The white plastic cover of our driverless stacker gets scuffed low on its nose and flanks. Give it a grey protective skirt there.

Heights are from the floor, lengths forward from the cover's back, sides as seen from the front. The cover is 856 wide at its back, tapers 2.5° a side, and ends at 615 with R115 corners. Its hem is at 88. The nose is upright only to 400, the flanks to 990.

Keep clear, on the nose at 206: a charging block 192 x 168 in the middle, and an 8 mm sensor 112 to the left. Both corners: a 12.5 mm lamp seat at 108, 25° round from the side. Right: a lid 129 x 119 at 166/700; air holes within 76 mm at 98/837. Left: 16 mm buttons at 73, 128 and 183/837, and at 128/785. Both flanks: a 4 mm lead at 10/823. 200 a year.

One flat sheet can wrap the cover as long as it bends only about upright lines. So the skirt stays below 400 mm across the nose and round both corners: its edge is at 345 in front and has risen to 380 where the corner ends. Only behind that does it sweep up the flank to 964.

I use grey ABS, 2 mm thick and coloured through, so that a scratch does not show white. It bonds to the cover. The outline and the openings in the flat parts are laser-cut, then the two corners are bent hot. The lamp holes lie in the bends and would be drawn out of round, so they are drilled afterwards, with the sensor's.

Clearances are small but real: 1 mm round the charging block, 0.5 round the lid, 16.5 mm holes for the buttons. Eighteen 6 mm holes let air through. The lower edge runs along the hem, at 88, all the way to the back. An edge that sweeps up to 680 there would leave the hem 499 from the back, and be 87 above it at 250 and 360 at 100, so the foot of each flank would stay white and get scuffed as before.

The part in build123d (millimetres):

```python
"""Skirt."""

import math
from collections import namedtuple
from build123d import *

def sin(a):
    return math.sin(math.radians(a))


def cos(a):
    return math.cos(math.radians(a))


def tan(a):
    return math.tan(math.radians(a))


def symmetric(half):
    """A closed outline from its right half."""
    return [*half, *[(-x, y) for x, y in reversed(half)]]


def circle_of(count, diameter, start=0, x=0, y=0):
    return [(x + diameter / 2 * cos(start + 360 * k / count), y + diameter / 2 * sin(start + 360 * k / count)) for k in range(count)]


SIDES = (-1, 1)
UP = (0, 0, 1)
FRONT = (0, -1, 0)
RIGHT = (1, 0, 0)
PITCH = {3: 0.5, 4: 0.7, 5: 0.8, 6: 1, 8: 1.25, 10: 1.5, 12: 1.75, 16: 2}
HALF_W = 428
NOSE_Y = -615
HEM_Z = 88
TOP_Z = 1129
CORNER_R = 115
DRAFT = 2.5  # sides and top taper toward the nose
BOND = 0.1
SKIRT_T, BAND_Z, BAND_TOP = 2, 345, 964
BAND_SHOULDER, BAND_WAIST = (-352, 165), (-474, 160)  # y of each corner, and its radius
BUTTON_D, BUTTONS = 16, [(-73, 837), (-128, 837), (-183, 837), (-128, 785)]
MARKER_Y = -10
MARKER_Z = 823
STATUS_HOLE = 12.5
STATUS_Z = 108
STATUS_TURN = 25
CHARGE_Z = 206
CHARGE_W = 192
CHARGE_H = 168
CHARGE_R = 8
LID_AT = (-166, 700)
LID = (130, 120, 12)
VENT_AT, VENT_D = (-98, 837), 6
DOCK_X = -112
DOCK_D = 8
Bore = namedtuple("Bore", "at way d depth kind blind sink fine", defaults=("plain", False, 0, None))


def facing(point, way):
    """A place whose z axis points along way."""
    return Location(Plane(point, z_dir=way))


def peg(d, point, way, length, mode=Mode.ADD):
    with Locations(facing(point, way)):
        Cylinder(d / 2, length, align=(Align.CENTER, Align.CENTER, Align.MIN), mode=mode)


def outline(points, radii=None):
    """A polygon; radii maps corners, by their number, to their rounding."""
    with BuildSketch() as s:
        with BuildLine():
            Polyline(*points, close=True)
        make_face()
        for k, r in (radii or {}).items():
            fillet(s.vertices().sort_by_distance((*points[k], 0))[0], r)
    return s.sketch


def pilot_depth(hole):
    return hole.depth + 3 * PITCH[hole.d]


def drill(holes):
    for h in holes:
        start = Vector(h.at) - Vector(h.way)
        peg(h.d, start, h.way, h.depth + (1 if h.blind else 2), Mode.SUBTRACT)
        if h.blind and h.kind == "tap":
            peg(round(h.d - PITCH[h.d], 1), h.at, h.way, pilot_depth(h), Mode.SUBTRACT)
        if h.sink:
            with Locations(facing(h.at, h.way)):
                Cone(h.sink / 2, 0, h.sink / 2, align=(Align.CENTER, Align.CENTER, Align.MIN), mode=Mode.SUBTRACT)


CORNER_AT = (HALF_W - CORNER_R / cos(DRAFT) + (NOSE_Y + CORNER_R) * tan(DRAFT), NOSE_Y + CORNER_R)
CHARGE_OPENING = (CHARGE_W + 2, CHARGE_H + 2, CHARGE_R + 1)


def flank(side, out=0, y=0, z=0):
    """A place on the cover's side, so far outside it; its x axis runs along the side, its y axis up."""
    return Plane((side * (HALF_W + y * tan(DRAFT)), y, z), (sin(DRAFT), side * cos(DRAFT), 0), (side * cos(DRAFT), -sin(DRAFT), 0)).offset(out)


def status_place(side, out=0):
    way = Vector(side * cos(STATUS_TURN), -sin(STATUS_TURN), 0)
    return Plane(Vector(side * CORNER_AT[0], CORNER_AT[1], STATUS_Z) + way * (CORNER_R + out), UP, way)


def cover_holes(out, depth):
    """For the buttons, the marker lamps' leads, the status lamps, the docking eye and the vent."""
    spots = [(flank(-1, out, y, z), BUTTON_D + 0.5) for y, z in BUTTONS] + [(status_place(s, out), STATUS_HOLE) for s in SIDES]
    spots += [(flank(s, out, MARKER_Y, MARKER_Z), 6) for s in SIDES] + [(Plane((DOCK_X, NOSE_Y - out, CHARGE_Z), RIGHT, FRONT), DOCK_D + 3)]
    spots += [(flank(1, out, y, z), VENT_D) for count, d in ((6, 36), (12, 70)) for y, z in circle_of(count, d, 0, *VENT_AT)]
    return [Bore(tuple(p.origin), tuple(-p.z_dir), d, depth) for p, d in spots]


SKIRT_HOLES = cover_holes(BOND + SKIRT_T, SKIRT_T + 1)


def plan(out, back, front):
    """The cover seen from above, so far outside it."""
    half = HALF_W + out / cos(DRAFT)
    return symmetric([(half + back * tan(DRAFT), back), (half + front * tan(DRAFT), front)])


def band():
    """The skirt seen from the side; its lower edge follows the hem to the back."""
    points = [(0, BAND_TOP), (BAND_SHOULDER[0], BAND_TOP), (BAND_WAIST[0], BAND_Z), (NOSE_Y - 50, BAND_Z), (NOSE_Y - 50, HEM_Z), (0, HEM_Z)]
    return outline(points, {1: BAND_SHOULDER[1], 2: BAND_WAIST[1]})


with BuildPart() as p:
    for out, back, mode in ((BOND + SKIRT_T, 10, Mode.ADD), (BOND, 20, Mode.SUBTRACT)):
        extrude(outline(plan(out, back, NOSE_Y - out), {1: CORNER_R + out, 2: CORNER_R + out}), amount=TOP_Z, dir=UP, mode=mode)
    extrude(Plane.YZ * band(), amount=HALF_W + 20, both=True, mode=Mode.INTERSECT)
    with BuildSketch(Plane.XZ.offset(-NOSE_Y)):
        with Locations((0, CHARGE_Z)):
            RectangleRounded(*CHARGE_OPENING)
    extrude(amount=10, both=True, mode=Mode.SUBTRACT)
    with BuildSketch(flank(1, 0, *LID_AT)):
        RectangleRounded(*LID)
    extrude(amount=10, mode=Mode.SUBTRACT)
    drill(SKIRT_HOLES)

result = p.part
```
